- Lid over the cable side of a robot's forearm, taken off to reach plugs and an earth screw.
- Datum: the wrist's level axis, and the flat seam 41 mm from the forearm's middle plane.
- The casting's edge at the seam is a half round of 41 mm radius about the axis, with nearly straight sides running back to 135 mm behind it.
- M3 threads in the seam plane: one 32 mm ahead of the axis, two at ±33 mm and 20 mm behind, two at ±33 mm and 124 mm behind.
- Wires and plugs stand up to 7 mm above the seam along the middle, and the wires move with the wrist.
- No working load beyond knocks; dry indoor air.
- 1,500 a year.

The wires need 7 mm above the seam, so I give the lid 12.5 mm of height and a 2.5 mm wall. That leaves about 10 mm inside along the middle.

Its outline follows the casting's edge at the seam and draws in as it rises: 12 mm at the sides and 28 mm at the back. The sloping skin leaves no square edge round the top to catch on the cell, and it releases from a die in one straight pull. The two back corners are drawn sharp, and are nearly square just above the seam: they need a 1 mm radius before the die is cut. At 1,500 a year a die-cast A380 shell is reasonable, painted afterwards.

The five screws pass through a 2.5 mm floor at the seam, with their heads sunk in wells 6.4 mm wide at the bottom. The bosses round the wells are 10.7 mm at the seam and are joined to the nearest wall, so metal reaches them and they do not stand alone. The wells open outward by 3° a side.

The part in CadQuery (millimetres):

```python
"""Forearm cover.

The y axis is the wrist's axis and points out of the forearm, from its middle plane; the seam is at y = 41. z points ahead.
"""

import math
import cadquery as cq

SIDES = (1, -1)
CLEAR = {3: 3.4}

# Forearm
BACK, R, TAPER = -135, 43, 0.5
SEAM, CROWN = 41, 2
SCREW_R, SCREW_X, SCREWS = 32, 33, (-20, -124)

# Cover
WALL, FLOOR = 2.5, 2.5
WELL, BOSS, DRAFT = 6.4, 10.5, 3

FOREARM_COVER_ROWS = [(SEAM, CROWN, 0), (45, 3.2, 1.5), (50, 7.5, 10), (53.5, 14, 28)]
FOREARM_SCREWS = [(0, SCREW_R)] + [(s * SCREW_X, z) for z in SCREWS for s in SIDES]
FOREARM_TIES = (90, 0, 180, -45, 225)


def polar(r, angle):
    return r * math.cos(math.radians(angle)), r * math.sin(math.radians(angle))


def forearm_outline(y, inset, back=0):
    r, h, z = R - inset, R + TAPER - inset, BACK + back
    return (
        cq.Workplane("XZ", origin=(0, y, 0))
        .moveTo(h, z)
        .lineTo(r, 0)
        .threePointArc((0, r), (-r, 0))
        .lineTo(-h, z)
        .close()
        .val()
    )


def lug(spot, tie):
    """A screw boss, tied to the wall of its room."""
    x, z = spot
    along, ahead = polar(1, tie)
    plane = cq.Plane(origin=(x, SEAM - 2, z), xDir=(along, 0, ahead), normal=(0, 1, 0))
    return cq.Workplane(plane).center(12, 0).slot2D(24 + BOSS, BOSS).extrude(30, taper=-DRAFT)


def rounds(y, d, length, draft):
    """Round holes on the screws' axes, from y outwards."""
    return (
        cq.Workplane("ZX", origin=(0, y, 0))
        .pushPoints([(z, x) for x, z in FOREARM_SCREWS])
        .circle(d / 2)
        .extrude(length, taper=-draft)
    )


form = cq.Workplane(obj=cq.Solid.makeLoft([forearm_outline(*row) for row in FOREARM_COVER_ROWS]))

inner_outlines = []
for (y, inset, back), angle in zip(FOREARM_COVER_ROWS, (15, 30, 58, 80)):
    inward, down = polar(WALL, angle)
    inner_outlines.append(forearm_outline(y - down, inset + inward, back + inward))
room = cq.Workplane(obj=cq.Solid.makeLoft(inner_outlines))
for spot, tie in zip(FOREARM_SCREWS, FOREARM_TIES):
    room = room.cut(lug(spot, tie))

result = (
    form.cut(room)
    .cut(rounds(SEAM + FLOOR, WELL, 25, DRAFT))
    .cut(rounds(SEAM, CLEAR[3], FLOOR, 2 * DRAFT))
)
```
